- Two of these, face to face, hold two links of a robot arm together. All work must be done from the side.
- Datum: the plane where the links meet, z = 0, on their common axis.
- Each link has a rim 91 mm across, 2.8 mm thick at its edge. Behind it a flank leans 15° from the plane, down to an 86 mm neck.
- Shoulders, 114 to 118 mm across, stand at z = ±6. At a joint's output one of them turns beside the clamp, which must not touch it. Nothing may stick out past them, and a rubber band must still fit round the outside.
- Load: 150 N m, as tilt or as twist, and up to 362 N m for a moment, when a joint is forced round against its brake. A separate key sets the angle.
- It is opened for service, many times.
- 40,000 a year.

The 15° flanks turn a modest pull round the rims into a large axial force. Two M5 screws at 4 N m pull about 4 kN each. If that pull is even all round, and friction is 0.15, the faces are pressed with 2π × 4 / 2 / tan(15° + 8.5°) = 29 kN and hold 187 N m. That covers the motor's 150 N m, but not the 362 N m of a forced joint. A rim that slips must slide in the groove as well, though: its flank is pressed with 29 / (cos 15° - 0.15 × sin 15°) = 31 kN and holds another 0.15 × 31 × 44.5 = 207 N m. Together that is 394 N m, only 9% above the need. Friction round the rims weakens the pull away from the screws, so slip is to be tested, up to 362 N m. If the clamp slips below that, the screws must be tightened to 5.5 N m, which M5 of class 8.8 bears and which adds over a third to the grip.

Threads that are used often, in a narrow ring, call for steel. 42CrMo4 is investment cast near to shape, and the groove is turned. Only the flanks bear: the groove clears neck and rim by 0.5 and 0.4 mm, and 1.4 mm is left between the halves.

Each half has one screw seat and one thread, so a single casting serves both sides. The screw's head sinks into an open pocket and stands only 0.2 mm outside the 112 mm outline, which the rubber band takes up. Curved pockets in both side faces leave walls of about 3 mm, which suits casting and saves mass.

The part in OpenSCAD (millimetres):

```openscad
// Large clamp half.

$fn = 96;
RING_FN = 360;

EDGE = 0.3;
PITCH = 0.8;
CLEARANCE = 5.5;
CAP_HEAD = 8.5;  // ISO 4762: head
CLAMP_WIDTH = 12;
CLAMP_GAP = 1.4;
CLAMP_WEB = 3;
VEE_DEPTH = 2.5;
VEE_TIP = 2.8;
VEE_ANGLE = 15;

outside = 56;
flange = 45.5;
screw = 5;
screw_length = 12;
screw_at = 51.3;
seat = 4;

eps = 1;
half = CLAMP_WIDTH / 2 - 0.3;

function vee(r) = VEE_TIP + (flange - r) * tan(VEE_ANGLE);

// Corners of a clamp's inside, from one face to the other; only the two flanks bear.
function clamp_groove() =
    let (bore = flange - VEE_DEPTH + 0.5, floor = flange + 0.4)
    [
        [bore, half], [bore, vee(bore)], [floor, vee(floor)],
        [floor, -vee(floor)], [bore, -vee(bore)], [bore, -half]
    ];

function clamp_back() = [
    [outside - half * tan(1.5), -half],
    [outside, 0],
    [outside - half * tan(1.5), half]
];

// The room for a clamp screw's head, open to the outside.
module clamp_pocket() {
    hull()
        for (x = [0, 10])
            translate([screw_at + x, seat, 0])
                rotate([-90, 0, 0])
                    cylinder(d = CAP_HEAD + 0.2, h = 1.5 * outside);
}

// A curved pocket in a side face keeps the walls of the casting even.
module clamp_coring() {
    inner = flange + 3.4;
    outer = outside - 2.8;
    floor = CLAMP_WEB / 2;
    face = CLAMP_WIDTH / 2;
    r = (outer - inner) / 2 + 0.05;

    rotate([0, 0, 40])
        rotate_extrude(angle = 120, $fn = RING_FN)
            polygon([
                [inner, floor], [outer, floor],
                [outer + EDGE, face], [inner - EDGE, face]
            ]);
    for (a = [40, 160])
        rotate([0, 0, a])
            translate([(inner + outer) / 2, 0, floor])
                cylinder(r1 = r, r2 = r + EDGE, h = face - floor);
}

module clearance_hole() {
    translate([0, 0, -eps])
        cylinder(d = CLEARANCE, h = seat + eps);
}

module tapped_hole() {
    depth = screw_length - seat + 1;
    drill = screw - PITCH;
    deep = depth + 3 * PITCH;

    rotate_extrude()
        polygon([
            [0, -eps], [screw / 2, -eps], [screw / 2, depth],
            [drill / 2, depth], [drill / 2, deep], [0, deep + 0.3 * drill]
        ]);
}

module clamp_holes() {
    translate([screw_at, CLAMP_GAP / 2, 0])
        rotate([-90, 0, 0])
            clearance_hole();
    translate([-screw_at, CLAMP_GAP / 2, 0])
        rotate([-90, 0, 0])
            tapped_hole();
}

difference() {
    rotate_extrude($fn = RING_FN)
        polygon(concat(clamp_groove(), clamp_back()));

    translate([-outside - eps, CLAMP_GAP / 2 - 2 * outside, -CLAMP_WIDTH])
        cube([2 * (outside + eps), 2 * outside, 2 * CLAMP_WIDTH]);

    clamp_pocket();
    clamp_coring();
    mirror([0, 0, 1]) clamp_coring();
    clamp_holes();
}
```
